A wheeled cabinet under a press needs a level member along each side, one at floor height and one under the top, which makes 200 a year. From the member's mid-length and the centre of its section, its ends meet the flat faces of 40 mm square steel posts at ±220 mm, its long faces lie flush with theirs, and on the lower pair the floor panel's edge hangs 18 mm down the inner face from the top. It works indoors. The press above bears on other members, so the most that this one must carry is a person's lean on the cabinet's edge, 500 N at mid-length.

The posts fix the length at 440 mm and the outside at 40 × 40 mm, so the wall is the main choice. Square tube in S235 with a 3 mm wall welds readily to the posts. Under 500 N at mid-length the moment is 500 × 440 / 4 = 55,000 N·mm, which on a section modulus of about 5,000 mm³ gives 11 MPa. The wall is therefore chosen for easy welding, not for strength.

The tube is sawn square and welded shut at both ends, so the heated air inside needs a way out. A 4 mm vent in the middle of the inner face provides it. At half height the vent lies where vertical bending stresses the wall least, and its upper edge is 18 mm below the top, where the floor panel's edge ends, so the panel leaves it open.

The model, in CadQuery:

```python
"""Side rail."""

import cadquery as cq

CAB_D = 520
TUBE, TUBE_WALL, TUBE_R, TUBE_VENT = 40, 3, 4, 4
OPENING_D = CAB_D - 2 * TUBE


def rounded(w, h, r, length):
    return cq.Workplane("XY").box(w, length, h).edges("|Y").fillet(r)


def tube(length, w=TUBE, h=TUBE, wall=TUBE_WALL, r=TUBE_R):
    bore = rounded(w - 2 * wall, h - 2 * wall, r - wall, length)
    return rounded(w, h, r, length).cut(bore)


vent = cq.Workplane("YZ").circle(TUBE_VENT / 2).extrude(-TUBE / 2)

result = tube(OPENING_D).cut(vent)
```
